Background: a motor's brush holder is a brass channel inside a plastic case. The field winding's wire must connect to the brass, yet come off without solder when the brushes are changed.

- Datum: the shaft axis, measuring outward along the holder. The brass starts at 16 mm, the case at 21 mm.
- A groove in the case runs along a flat side of the brass, open at the inner end and closed at 32.7 mm. It is 5.1 mm wide at the closed end, 5.3 mm at the open one, and 0.6 mm deep at its middle.
- The connector goes in by hand from the inner end and must not shake out; it is prised out with a screwdriver.
- Wire: AWG18 stranded, about 1.2 mm over the strands, lying across the holder and crimped.
- Current 5.6 A, to be sized for 6.4 A, in a warm, vibrating motor.
- Between brass end and case there is room for a wire joint up to 2.5 mm high.
- Quantity: 400,000 a year.

The connector has to be spring and conductor at once, so I use phosphor bronze strip, 0.3 mm thick, blanked and formed with its bends across the grain. At 5 mm wide it carries 6.4 A at 4.3 A/mm².

The blade is bowed by nearly 0.5 mm over a 9.4 mm span. With its thickness it stands 0.77 mm high in a 0.6 mm groove, so it is flattened by 0.17 mm. As a beam simply supported at both ends it then presses with 48EIδ/L³, about 12 N, and that holds the contact through vibration.

A barb on each edge widens it to 5.6 mm, where the groove is 5.3 mm. The barbs slope on the way in and are square on the way out, so they bite the plastic if the wire is pulled. The tip stops at 32.5 mm, just short of the groove's end.

At the inner end the strip curls into a barrel of 1.5 mm bore for the crimp. It lies in the open before the case, where a screwdriver can reach it. A bore of 1.2 mm would be no wider than the strands, which leaves no clearance to thread the wire in; this one has 0.3 mm to spare, and the crimp then closes it on the wire. The barrel stands 2.1 mm high, within the 2.5 mm there is.

CAD program (build123d, mm):

```python
"""Brush contact. A bowed, barbed blade, crimped on the field winding's wire. It pushes in between the brass channel and the case, and is prised out by its barrel."""

from build123d import *

CONTACT_THICK, CONTACT_HALF, CONTACT_FROM, CONTACT_END = 0.3, 2.5, 18, 32.5
BARREL_R, BARREL_TURN, BARREL_LEG = 0.75, 270, 0.4  # before crimping: the bore is 0.3 wider than the strands
CONTACT_BOW = 0.5
CONTACT = [(CONTACT_FROM, 0), (22, 0, 5), (26.7, CONTACT_BOW, 5), (31.4, 0, 5), (CONTACT_END, 0)]
BARB = [(23.5, CONTACT_HALF), (23.5, CONTACT_HALF + 0.3), (25.5, CONTACT_HALF)]


def both_sides(corners):
    """Half an outline and its mirror image across X."""
    return corners + [(x, -y, *radius) for x, y, *radius in reversed(corners)]


def rounded_line(corners, close):
    """A line through corners (x, y) or (x, y, radius)."""
    wire = Wire.make_polygon([c[:2] for c in corners], close=close)
    with BuildLine() as line:
        add(wire)
        for x, y, radius in (c for c in corners if len(c) == 3):
            fillet(line.vertices().sort_by_distance((x, y))[0], radius)
    return line.wire()


def outline(corners):
    face = Face(rounded_line(corners, True))
    return face if face.normal_at().Z > 0 else Face(rounded_line(corners[::-1], True))


def folded(corners, thick):
    """The section of a bent strip, whose material lies left of the line."""
    with BuildSketch() as section:
        with BuildLine():
            add(rounded_line(corners, False))
            offset(amount=thick, side=Side.LEFT)
        make_face()
    return section.sketch


with BuildPart() as contact:
    with BuildSketch(Plane.XZ):
        add(folded(CONTACT, CONTACT_THICK))
    extrude(amount=2 * CONTACT_HALF, both=True)
    with BuildSketch():
        add(outline(both_sides([(CONTACT_FROM, CONTACT_HALF), *BARB, (CONTACT_END, CONTACT_HALF)])))
    extrude(amount=2, both=True, mode=Mode.INTERSECT)
    revolve(contact.faces().sort_by(Axis.X)[0], Axis((CONTACT_FROM, 0, CONTACT_THICK + BARREL_R), (0, 1, 0)), BARREL_TURN)
    extrude(contact.faces().filter_by(Plane.XY).sort_by(Axis.Z)[-1], amount=BARREL_LEG)

result = contact.part
```
